A shelf is needed inside a narrow truck body, top face 706 mm up. Datum: steering axis, y toward the rear wall, whose face is at y = 124. Side walls: x = ±414, from y = 2 back. Ahead of them a lift-off cover closes the body; its inside narrows to x = ±413 at y = -55, then rounds inward at 71 mm radius.

It carries a 58 kg battery on runners at x = -185 and 335. Each runner takes M5 at y = -60 and 90, and M6 at y = -86. M5 stop screws stand at (-155, -92) and (305, -92). The battery may be drawn forward until its centre is at y = -46.

A 23 kg pump unit comes in from the front. Its 130 mm tank hangs through at (-310, 20), its hoses reach y = 114, and its M6 screws form a 166 x 120 mm rectangle.

Cables drop at x = 360 to 410, ahead of y = 25, and at x = -235 to -215, ahead of y = -95.

A 16 mm driver must reach screws below: twelve on a 217 mm circle from 15°, four on 145 mm from 45°, and four on 70 mm about (-124, -72) from 255°. 300 a year.

I start from the battery drawn right out: 569 N acts 170 mm from the rear wall, which is 97 N m. To the right of the tank the shelf meets the wall over about 656 mm. Half the pump unit, 113 N at 104 mm, adds 12 N m there. At 6 mm thick, that section sees 28 MPa even if the side walls carry nothing. The pump unit's other half hangs on the 36 mm strip left of the tank, which on the same terms sees 54 MPa. So 6 mm S235 will do, laser-cut flat and welded to wall and sides, with no folded rim in the cables' way.

The tank's opening is a slot, 136 mm wide and open to the front, because the pump unit comes in from there. The two cable drops are open at the front as well, so that finished looms can be laid in.

Twenty 18 mm holes let a straight driver through to the screws below. A few of them break into the front edge, which does no harm. The fixing holes are tapped directly; 6 mm gives M6 a full diameter of thread.

The part in build123d (millimetres):

```python
"""Battery shelf. Its underside, 700 mm up, lies on z = 0."""

import math
from build123d import *

SIDES = (1, -1)
BODY_HALF = 420
BODY_BACK = 130
BODY_SEAM = 2
SIDE_T = 6
INSIDE_HALF = BODY_HALF - SIDE_T
WALL_T = 6
TRAY_T = 6
TRAY_FRONT = -100
DRIVER_HOLE = 18
WALL_FACE = BODY_BACK - WALL_T
LOOM_X = (-232, -225, -218)
LOOM_Y = (-98, -105, -112, -119)
MODULE = 2
RING_TEETH = 123
PINION_TEETH = 20
SLEW_OUTER_PCD = 217
MOTOR_PCD = 145
STEER_ANGLE = 210
STEER_R = MODULE * (RING_TEETH + PINION_TEETH) / 2
STEER_PCD = 70
PUMP_AT = (-310, 20)
TANK_D = 130
PUMP_HOLES = (166, 120)
BATTERY_X = 75
BATTERY_SIZE = (560, 200, 280)
BATTERY_SCREW_X = 150
BATTERY_FOOT_Y = -86
RUNNER_X = 260
RUNNER_SCREW_Y = (-60, 90)
BATTERY_STOP_X = 230
BATTERY_STOP_Y = -92


def polar(radius, angle):
    return radius * math.cos(math.radians(angle)), radius * math.sin(math.radians(angle))


def ring(diameter, count, start=0):
    return [polar(diameter / 2, start + 360 * k / count) for k in range(count)]


def grid(size, centre=(0, 0)):
    return [(centre[0] + i * size[0] / 2, centre[1] + j * size[1] / 2) for i in SIDES for j in SIDES]


def circles(diameter, places):
    """Round holes in the open sketch."""
    with Locations(*places):
        Circle(diameter / 2, mode=Mode.SUBTRACT)


def window(x0, x1, y0, y1, radius=0, mode=Mode.ADD):
    """A rectangle in the open sketch, by its edges."""
    with Locations(((x0 + x1) / 2, (y0 + y1) / 2)):
        RectangleRounded(abs(x1 - x0), abs(y1 - y0), radius, mode=mode) if radius else Rectangle(abs(x1 - x0), abs(y1 - y0), mode=mode)


STEER_AT = polar(STEER_R, STEER_ANGLE)
STEER_SCREWS = [(STEER_AT[0] + x, STEER_AT[1] + y) for x, y in ring(STEER_PCD, 4, STEER_ANGLE + 45)]
SLEW_SCREWS = ring(SLEW_OUTER_PCD, 12, 15)
MOTOR_SCREWS = ring(MOTOR_PCD, 4, 45)
PUMP_SCREWS = grid(PUMP_HOLES, PUMP_AT)
BATTERY_SCREWS, RUNNERS, BATTERY_STOPS = ([BATTERY_X + s * x for s in SIDES] for x in (BATTERY_SCREW_X, RUNNER_X, BATTERY_STOP_X))

with BuildPart() as shelf:
    with BuildSketch():
        window(-INSIDE_HALF, INSIDE_HALF, TRAY_FRONT, WALL_FACE)
        window(-INSIDE_HALF, PUMP_AT[0], TRAY_FRONT, -55, mode=Mode.SUBTRACT)
        window(-INSIDE_HALF, 6 - INSIDE_HALF, TRAY_FRONT, BODY_SEAM, mode=Mode.SUBTRACT)
        window(PUMP_AT[0] - TANK_D / 2 - 3, PUMP_AT[0] + TANK_D / 2 + 3, TRAY_FRONT - 20, 116, 10, Mode.SUBTRACT)  # tank and hoses
        window(BATTERY_X + BATTERY_SIZE[0] / 2 + 2, BODY_HALF + 20, TRAY_FRONT - 20, 30, 10, Mode.SUBTRACT)  # power cables
        window(PUMP_AT[0], LOOM_X[-1] + 10, TRAY_FRONT - 20, LOOM_Y[0] + 10, 10, Mode.SUBTRACT)  # signal leads
        circles(6, PUMP_SCREWS + [(x, BATTERY_FOOT_Y) for x in RUNNERS])
        circles(5, [(x, y) for x in RUNNERS for y in RUNNER_SCREW_Y] + [(x, BATTERY_STOP_Y) for x in BATTERY_STOPS])
        circles(DRIVER_HOLE, SLEW_SCREWS + MOTOR_SCREWS + STEER_SCREWS)
    extrude(amount=TRAY_T)

result = shelf.part
```
